- Joins a drone's motor to its arm and houses the speed controller; 720 a year.
- Datum: motor axis at the arm's centre height, x outward, z up.
- Arm: 25 mm tube ending at x = -35, with a hole for an M2.5 locating screw on top at x = -65. A 20 mm cable bush, 8 mm long, follows the tube's end.
- Motor base, 62 mm across, sits at z = 15: 23 mm pilot, 1.5 mm deep; four M3 on a 30 mm circle at 45°; 10 mm lead hole at x = 24; air slots at radius 24.5, 8 mm wide over 32°, at 90°, 180° and 270°.
- Flat cover, 62 mm across, at z = -13.5: four M2.5 at radius 27.5, at 45°.
- Controller on the cover: 36 x 25 x 12 mm, potted, so damp air may pass over it.
- Loads: 45 N up, 1.27 N m about the axis.
- Mist and dust; the motor must stay upright on the tube.

A housing and a tube clamp in one piece avoid a joint in the thrust's path. I mill it from 6061-T6. A casting would need a tool and still have its seats machined.

The housing is 62 mm across, like the motor base. It is hollowed from below to a 1.5 mm wall and a 2.5 mm roof. That leaves 14 mm above the controller for the motor's leads and for air, which rises through three slots totalling about 480 mm². Four bosses inside the wall take the cover's screws.

The clamp holds 40 mm of tube in a 25.1 mm seat. A 2 mm slit and one M3 screw below close the 0.1 mm of play. Friction alone could let the motor lean, so a thickened crown on top gives the M2.5 locating screw its thread. The rib that carries the clamp screw is cut back behind it to save weight.

The model, in CadQuery:

```python
"""Motor mount."""

import math
import cadquery as cq

CLEAR = {2.5: 2.9, 3: 3.4, 4: 4.5, 5: 5.5}
PITCH = {2.5: 0.45, 3: 0.5, 4: 0.7, 5: 0.8, 6: 1}
ARM_D = 25
SEAT_D, CROWN_W, CROWN_Z = ARM_D + 0.1, 5, 15  # the crown gives the locating screw its thread
SLEEVE_D, RIB_W, RIB_FILLET, EAR_DROP, EAR_L = 29, 14, 6.5, 22, 10  # the same clamp at both ends of the tube
PINCH_DROP, PINCH_SEAT, PINCH_BORE, EAR_FILLET = 17.5, 6, 6, 5.5
SLIT_W, SLIT_SAW, SLIT_DROP, SLIT_IN = 2, 50, 34, 14  # the saw's size, and where its centre stops
LOCATOR_BACK = 10
LOCATOR_M = 2.5
MOUNT_D, MOUNT_H, MOUNT_WALL, MOUNT_ROOF, COVER_T = 62, 30, 1.5, 2.5, 1.5
MOUNT_LOW = COVER_T - MOUNT_H / 2
NECK_X, NECK_W, MOUNT_END, MOUNT_FLOOR, MOUNT_RIB, MOUNT_BORE = -36, 30, -75, -35, 15, 20
COVER_SCREW_R, COVER_BOSS, COVER_TAP, POCKET_CORNER = 27.5, 3.5, 6.5, 4.5
DIAGONALS = [45, 135, 225, 315]
BASE_PILOT = (23, 1.5)
MOTOR_PCD, PHASE_R, PHASE_HOLE = 30, 24, 10
VENT_R, VENT_W, VENT_ARC, VENT_ANGLES = 24.5, 8, 32, [90, 180, 270]  # the same slots in cover, mount and base
X, Y, Z = cq.Vector(1, 0, 0), cq.Vector(0, 1, 0), cq.Vector(0, 0, 1)


def polar(radius, angle):
    return radius * math.cos(math.radians(angle)), radius * math.sin(math.radians(angle))


def rod(at, way, d, length):
    return cq.Workplane(cq.Plane(origin=at, normal=way)).circle(d / 2).extrude(length)


def sleeve_end(length):
    """A tube clamp seen from its end: the sleeve with its crown, and the rib under it that takes the pinch screw."""
    tangent = math.degrees(math.atan2(CROWN_Z, CROWN_W / 2) - math.acos(SLEEVE_D / 2 / math.hypot(CROWN_Z, CROWN_W / 2)))
    rib = cq.Workplane("YZ").center(0, -EAR_DROP / 2).rect(RIB_W, EAR_DROP).extrude(length)
    return (
        cq.Workplane("YZ")
        .moveTo(*polar(SLEEVE_D / 2, 180 - tangent))
        .threePointArc((0, -SLEEVE_D / 2), polar(SLEEVE_D / 2, tangent))
        .lineTo(CROWN_W / 2, CROWN_Z)
        .lineTo(-CROWN_W / 2, CROWN_Z)
        .close()
        .extrude(length)
        .union(rib)
        .edges("|X")
        .filter(lambda e: -SLEEVE_D / 2 < e.Center().z < -1)
        .fillet(RIB_FILLET)
        .edges("|X")
        .edges("<Z")
        .fillet(2)
    )


def rib_relief(mouth, way, top):
    """What is milled off the rib behind the ear, seen from the side."""
    return (
        cq.Workplane("XY")
        .box(50, 2 * SLEEVE_D, 20)
        .edges("|Y")
        .fillet(EAR_FILLET)
        .translate((mouth - way * (EAR_L + 25), 0, top - 10))
    )


def tube_clamp(root, mouth, floor, rib, z):
    """The clamp along x from root to mouth, its axis at height z; behind the ear the rib ends at rib below the axis."""
    way = math.copysign(1, mouth - root)
    inward = X * -way
    slit = (
        cq.Workplane("XZ")
        .center(mouth, z - SLIT_DROP)
        .slot2D(2 * SLIT_IN + SLIT_SAW, SLIT_SAW)
        .extrude(SLIT_W / 2, both=True)
    )
    pinch = cq.Vector(mouth - way * EAR_L / 2, 0, z - PINCH_DROP)
    return (
        sleeve_end(mouth - root)
        .translate((root, 0, z))
        .cut(rib_relief(mouth, way, z - rib))
        .cut(rod((mouth, 0, z), inward, SEAT_D, abs(mouth - floor)))
        .cut(cq.Workplane(obj=cq.Solid.makeCone(SEAT_D / 2 + 0.5, SEAT_D / 2, 0.5, cq.Vector(mouth, 0, z), inward)))
        .cut(slit)
        .cut(rod(pinch + Y * PINCH_SEAT, Y, PINCH_BORE, SLEEVE_D))
        .cut(rod(pinch, Y, CLEAR[3], SLEEVE_D))
        .cut(rod(pinch, Y * -1, 3, SLEEVE_D))
        .cut(rod((mouth - way * LOCATOR_BACK, 0, z), Z, LOCATOR_M, SLEEVE_D))
    )


MOTOR_HOLES = [polar(MOTOR_PCD / 2, a) for a in DIAGONALS]
COVER_HOLES = [polar(COVER_SCREW_R, a) for a in DIAGONALS]


def vent_plan(angles):
    """Air comes in through the cover, passes the speed controller, rises through mount and base, and leaves by the bell."""
    vents = cq.Workplane("XY", origin=(0, 0, MOUNT_H / 2 - MOUNT_ROOF))
    inner, outer = VENT_R - VENT_W / 2, VENT_R + VENT_W / 2
    for angle in angles:
        start, end = angle - VENT_ARC / 2, angle + VENT_ARC / 2
        vents = (
            vents.moveTo(*polar(inner, start))
            .threePointArc(polar(inner, angle), polar(inner, end))
            .tangentArcPoint(polar(outer, end), relative=False)
            .threePointArc(polar(outer, angle), polar(outer, start))
            .tangentArcPoint(polar(inner, start), relative=False)
            .close()
        )
    return vents


def mount_body(height):
    return (
        cq.Workplane("XY", origin=(0, 0, MOUNT_LOW))
        .circle(MOUNT_D / 2)
        .extrude(height)
        .moveTo(NECK_X / 2, 0)
        .rect(-NECK_X, NECK_W)
        .extrude(height)
        .edges("|Z")
        .filter(lambda e: NECK_X + 1 < e.Center().x < -1)
        .fillet(RIB_FILLET)
    )


def mount_pocket(height):
    low = cq.Workplane("XY", origin=(0, 0, MOUNT_LOW))
    bosses = low.pushPoints(COVER_HOLES).circle(COVER_BOSS).extrude(height)
    return (
        cq.Workplane("XY", origin=(0, 0, MOUNT_LOW))
        .circle(MOUNT_D / 2 - MOUNT_WALL)
        .extrude(height)
        .cut(bosses)
        .edges("|Z")
        .filter(lambda e: abs(e.Center().y) > 1 and math.hypot(e.Center().x, e.Center().y) > COVER_SCREW_R)
        .fillet(POCKET_CORNER)
    )


clamp = tube_clamp(NECK_X, MOUNT_END, NECK_X, MOUNT_RIB, 0)
mount = (
    mount_body(MOUNT_H - COVER_T)
    .union(clamp)
    .cut(mount_pocket(MOUNT_H - COVER_T - MOUNT_ROOF))
    .cut(rod((MOUNT_FLOOR, 0, 0), X * -1, SEAT_D, 2))
    .cut(rod((MOUNT_FLOOR, 0, 0), X, MOUNT_BORE, 12))
    .cut(rod((0, 0, 0), Z, BASE_PILOT[0], MOUNT_H))
    .cut(rod((PHASE_R, 0, 0), Z, PHASE_HOLE, MOUNT_H))
    .cut(vent_plan(VENT_ANGLES).extrude(MOUNT_ROOF))
)
for x, y in MOTOR_HOLES:
    mount = mount.cut(rod((x, y, 0), Z, CLEAR[3], MOUNT_H))
for x, y in COVER_HOLES:
    # A blind thread, with its core hole three pitches deeper.
    mount = mount.cut(rod((x, y, MOUNT_LOW), Z, 2.5, COVER_TAP))
    mount = mount.cut(rod((x, y, MOUNT_LOW), Z, 2.5 - PITCH[2.5], COVER_TAP + 3 * PITCH[2.5]))

result = mount
```
